Two TO-247 transistors and a bridge rectifier on the power board of a 2.3 kW heater need cooling, in rooms of up to 40 °C; the whole heater is estimated to lose 150 W. From the board's surface and the upright plane of the devices' backs, with lengths counted from the first transistor along the air stream, the M3 device screws are 23 mm up at 0, 24 and 54 mm, a thermistor's M3 screw is 38 mm up at 12 mm, and the live legs stand 2.6 mm in front of that plane. A fan blows through a throat 64 mm wide that ends at -33 mm, the room behind the plane is 69 mm wide, 46 mm high and reaches to 95 mm, three M3 screws come up through the board (18.8 mm behind the plane at -21 and 35 mm, and 58.8 mm behind it at 7 mm), and 4,000 are needed a year.

Upright devices need a flat wall, and the air blows along the board. Both suit one constant section, so I extrude it in aluminium 6063 and saw it to length; only the M3 holes remain to be drilled and tapped.

The section is 64 mm wide, like the throat, so the air enters the fins directly. At 44 mm high it stays 2 mm below the ceiling.

The device wall is 8 mm thick. It holds the screws' threads and conducts the heat down to the 7 mm base, its only link to the fins. Seven fins offer 7 x 2 x 37 x 100 = 51,800 mm² to the air. They taper from 2.4 to 1.4 mm at 8 mm pitch. The devices' temperature is to be tested.

The 100 mm length covers all three devices. A rebate at the foot of the wall, 2 mm deep and 7 mm high, moves the metal back from the live legs and their solder pads. The board's three screws enter between fins, where drill and tap run clear through the base.

The model, in CadQuery:

```python
"""Heat sink. The board's surface is z = 0 and the plane of the devices' backs x = -32.
The air flows toward +y, and the first transistor is at y = -5."""

import cadquery as cq

SINK_W, SINK_L, SINK_H, SINK_Y = 64, 100, 44, 16
SINK_BASE, SINK_WALL, SINK_FINS, FIN_PITCH, FIN_T = 7, 8, 7, 8, (2.4, 1.4)
SINK_FACE, SINK_REBATE = -SINK_W / 2, (2, 7)  # the rebate keeps it 3 from the solder pads; above it the bridge's bare legs, 0.6 thick, pass the wall at 2.3
SINK_SCREWS = [(-13.2, -26), (-13.2, 30), (26.8, 2)]  # between the fins
DEVICE_SCREW_H = 23
SINK_SENSOR = (7, 38)  # y and height of the thermistor's screw
TRANSISTOR_YS = [19, -5]  # TO-247
BRIDGE_YS = [49]  # GBJ


def sink_section():
    """The outline in x and z, anticlockwise from the rebate."""
    points = [(SINK_FACE + SINK_REBATE[0], 0), (SINK_W / 2, 0)]
    for k in range(SINK_FINS):
        x = SINK_W / 2 - FIN_T[0] / 2 - k * FIN_PITCH
        points += [
            (x + FIN_T[0] / 2, SINK_BASE),
            (x + FIN_T[1] / 2, SINK_H),
            (x - FIN_T[1] / 2, SINK_H),
            (x - FIN_T[0] / 2, SINK_BASE),
        ]
    points += [  # the wall that carries the power devices
        (SINK_FACE + SINK_WALL, SINK_BASE),
        (SINK_FACE + SINK_WALL, SINK_H),
        (SINK_FACE, SINK_H),
        (SINK_FACE, SINK_REBATE[1]),
        (SINK_FACE + SINK_REBATE[0], SINK_REBATE[1]),
    ]
    return points


SINK_TAPS = [*[(y, DEVICE_SCREW_H) for y in TRANSISTOR_YS + BRIDGE_YS], SINK_SENSOR]

sink = (
    cq.Workplane("XZ", origin=(0, SINK_Y, 0))
    .polyline(sink_section())
    .close()
    .extrude(SINK_L / 2, both=True)
)
screws = cq.Workplane("XY").pushPoints(SINK_SCREWS).circle(1.5).extrude(SINK_BASE)  # M3
taps = (
    cq.Workplane("YZ", origin=(SINK_FACE, 0, 0))
    .pushPoints(SINK_TAPS)
    .circle(1.5)  # M3
    .extrude(SINK_WALL)
)

result = sink.cut(screws).cut(taps)
```
